The fixed half of a drone's outrunner motor needs a base that holds stator and bearings on its mount. From the mount's face and the rotor's axis: four M4 screws come up at (±29, ±29); a stator with a 38 mm bore sits 14 mm up, held by three M3 screws on a 24 mm radius; two 6001 bearings (28 x 12 x 8) lie at 4 to 12 and 25 to 33 mm, the upper one on a wave washer 1.4 mm high; a 136 mm magnet ring turns from 11 mm up, only 0.6 mm outside the stator; three 4 mm phase leads drop through at a 54 mm radius, in a flanged silicone bush for a 14 mm hole. The rotor pulls upward with 250 N and twists with 12 N m, in spray mist, and 1,600 bases are needed a year.

With a 0.6 mm air gap, bearings and stator must share one axis. So one turned piece of 6061-T6 carries both: a spigot that fits the stator's 38 mm bore outside and holds the upper 28 mm bearing seat inside, with 5 mm of wall between them. The lower seat lies in the thicker boss under it.

A shoulder of 24 mm bore separates the seats. The rotor's lift presses the lower bearing up against it, so the load goes into metal and the bonding only stops the ring from creeping. The upper bearing slides on its wave washer, which takes up the play.

The plate is 7 mm thick where the M4 threads are. Beyond a 46 mm radius its underside rises 5 mm to a thin rim, which saves weight where little load passes. The rim stays 4 mm below the turning ring.

Four 14 mm holes at 54 mm radius go through the plate. One takes the phase leads in their bush, which keeps them off the hole's edges, and the others let air and water through. Anodising protects the rest.

The model, in CadQuery:

```python
"""Motor base."""

import cadquery as cq

MOTOR_SCREW = (29, 29)
BASE_T = 7
BEARING_D = 28
BEARING_T = 8
BEARING_Z = (4, 25)
STATOR_Z = (14, 32)
STATOR_SEAT = 38
STATOR_SCREW_R = 24
VENT_R = 54

HUB_TOP = BEARING_Z[1] + BEARING_T
BASE_OUTSIDE = [
    (46, 0),
    (64, 5),
    (64, BASE_T),
    (28, BASE_T),
    (28, STATOR_Z[0]),
    (STATOR_SEAT / 2 - 0.02, STATOR_Z[0]),
    (STATOR_SEAT / 2 - 0.02, HUB_TOP - 0.5),
    (STATOR_SEAT / 2 - 0.5, HUB_TOP),
]
SEAT_R = (BEARING_D + 0.02) / 2  # H7: the lower bearing is bonded in and takes the lift, the upper one slides on a wave washer
PRELOAD_HIGH = 1.4
PRELOAD_Z = BEARING_Z[1] - PRELOAD_HIGH
BASE_BORE = [
    (14.5, HUB_TOP),
    (SEAT_R, HUB_TOP - 0.5),
    (SEAT_R, PRELOAD_Z),
    (12, PRELOAD_Z),
    (12, BEARING_Z[0] + BEARING_T),
    (SEAT_R, BEARING_Z[0] + BEARING_T),
    (SEAT_R, 0.5),
    (14.5, 0),
]
VENT_D = 14

base = (
    cq.Workplane("XZ")
    .polyline(BASE_OUTSIDE + BASE_BORE)
    .close()
    .revolve(360, (0, 0), (0, 1))
    .copyWorkplane(cq.Workplane("XY"))
    .rarray(2 * MOTOR_SCREW[0], 2 * MOTOR_SCREW[1], 2, 2)
    .circle(4 / 2)
    .cutBlind(BASE_T)
    .polarArray(STATOR_SCREW_R, 0, 360, 3)
    .circle(3 / 2)
    .cutBlind(STATOR_Z[0])
    .polarArray(VENT_R, 0, 360, 4)
    .circle(VENT_D / 2)
    .cutBlind(BASE_T)
)

result = base
```
